- Pivot end of a swinging arm that carries a machine's control console.
- Datum: the upright pivot axis and the hub's underside. The arm's normal heading is 0 degrees.
- Arm: a steel box, 80 mm wide, 60 mm high, 4 mm wall, starting 45 mm from the axis with its underside at the datum.
- Two flanged bronze bushes for a 30 mm pin, 36 mm outside with 20 mm long bodies, enter from above and below.
- Two 10 mm stop pins stand 58 mm from the axis, at -83.9 and +92.9 degrees. They must stop the arm at -33 and +42 degrees.
- At +42 degrees an 8 mm spring plunger, aimed at the axis from +132 degrees, 15 mm above the datum, enters up to 8 mm from 40 mm out. An inductive sensor faces the arm's box 54 mm along the same side.
- Load: about 450 N at 470 mm. 300 a year.

The moment is 450 x 0.47 = 210 N m. The bushes' middles are 40 mm apart, so each takes 210 / 0.04 = 5.3 kN, or about 9 MPa on a 30 mm pin over 20 mm.

A solid S235 block, milled, welds straight to the box arm. It is 60 mm high and 80 mm wide, flush with the arm, with a nose of R40 round the pivot. A 36 mm bore runs right through for both bushes.

The flat sides do two jobs. At each end of the swing a stop pin's middle lies 58 x sin 50.9 = 45 mm from the arm's centre line; less its 5 mm radius, it meets the side at 40 mm. The side that stops at +42 degrees also holds the latch hole, 8 mm in diameter and 10 mm deep, which leaves 2 mm beyond the plunger's tip and 12 mm of steel to the bore. At all other headings the plunger rides on the round nose.

The model, in CadQuery:

```python
"""Arm hub. x runs along the arm; z = 0 lies 85 mm below the hub's underside."""

import cadquery as cq

PIVOT_BUSH_D = 36
PLUNGER_PIN = 8
PLUNGER_STROKE = 8
LATCH_BLOCK_AXIS = 100
POST = (60, 80)
BOOM_Z = (85, 145)
BOOM_START = 45

r = POST[1] / 2
hub = (
    cq.Workplane("XY", origin=(0, 0, BOOM_Z[0]))
    .moveTo(BOOM_START, -r)
    .lineTo(BOOM_START, r)
    .lineTo(0, r)
    .threePointArc((-r, 0), (0, -r))
    .close()
    .extrude(BOOM_Z[1] - BOOM_Z[0])
    .faces(">Z")
    .workplane(origin=(0, 0, BOOM_Z[1]))
    .hole(PIVOT_BUSH_D)
)

# the plunger drops in here when the arm is swung out
plunger_hole = (
    cq.Workplane("XZ", origin=(0, r, LATCH_BLOCK_AXIS))
    .circle(PLUNGER_PIN / 2)
    .extrude(PLUNGER_STROKE + 2)
)

result = hub.cut(plunger_hole)
```
